- Spacer between a thigh cuff and the link plate of a powered leg. Datum: the plate's inner face, at the cuff's mid-height.
- Plate: two M6 threads, 15 mm above and below the middle.
- Cuff: outer face 9 mm from the plate, flat from 40 mm behind the screws' line to 8 mm ahead of it. Countersunk M6 screws come through the cuff.
- A cover lies in the gap and must be cut open round this piece. Its mounting pads leave 18 mm free on either side of the screws' line.
- Load: 700 N forward or back at the limb's centre, 90 mm from the plate. This is the hip's 105 N m peak, taken by this cuff alone at 150 mm from the joint.
- Worn against clothing, indoors. 200 a year.

The force acts 90 mm out from the plate, so it tries to tip the cuff over the saddle's edge: 700 N × 90 mm = 63 N m. The two screws stand on the middle line, and under a backward force half the saddle's width is their lever. At 24 mm wide they then share 63 / 0.012 = 5.3 kN, or 2.6 kN each, which M6 screws hold. At half that width the pull would double. The width also stays 6 mm clear of the cover's pads on each side.

Along the limb the saddle is 54 mm, 12 mm beyond each screw, to steady the cuff lengthwise. The front 4 mm of its width lies where the cuff starts to curve away. That is only by 0.1 mm, but a forward force tips the cuff about the end of its flat, 8 mm ahead of the screws and 81 mm out from the limb's centre. They then share 700 N × 81 mm / 8 mm = 7.1 kN, or 3.5 kN each, which M6 screws hold too.

It is a plain 9 mm block of 6061 aluminium with two 6.6 mm holes, milled and anodised. The corners have a radius of 1 mm, so the cover's opening can follow them closely.

CAD program (CadQuery, mm):

```python
"""Thigh saddle. The origin lies at the limb's centre, level with the cuff's mid-height; X points to the plate, whose inner face is at 90, Y forward, Z along the limb."""

import cadquery as cq

CUFF_SCREWS = (-15, 15)
CUFF_R, CUFF_WALL, CUFF_STAND = 77, 4, 9
CUFF_SEAT = (24, 54)   # a saddle across and along the limb
CLEAR = {3: 3.4, 4: 4.5, 5: 5.5, 6: 6.6, 8: 9, 10: 11, 12: 13}

size, holes = 6, [(0, z) for z in CUFF_SCREWS]
w, l = CUFF_SEAT
face = CUFF_R + CUFF_WALL

result = (
    cq.Workplane("YZ", origin=(face, 0, 0))
    .rect(w, l)
    .extrude(CUFF_STAND)
    .edges("|X")
    .fillet(1)
    .faces(">X")
    .workplane(origin=(0, 0, 0))
    .pushPoints(holes)
    .hole(CLEAR[size])
)
```
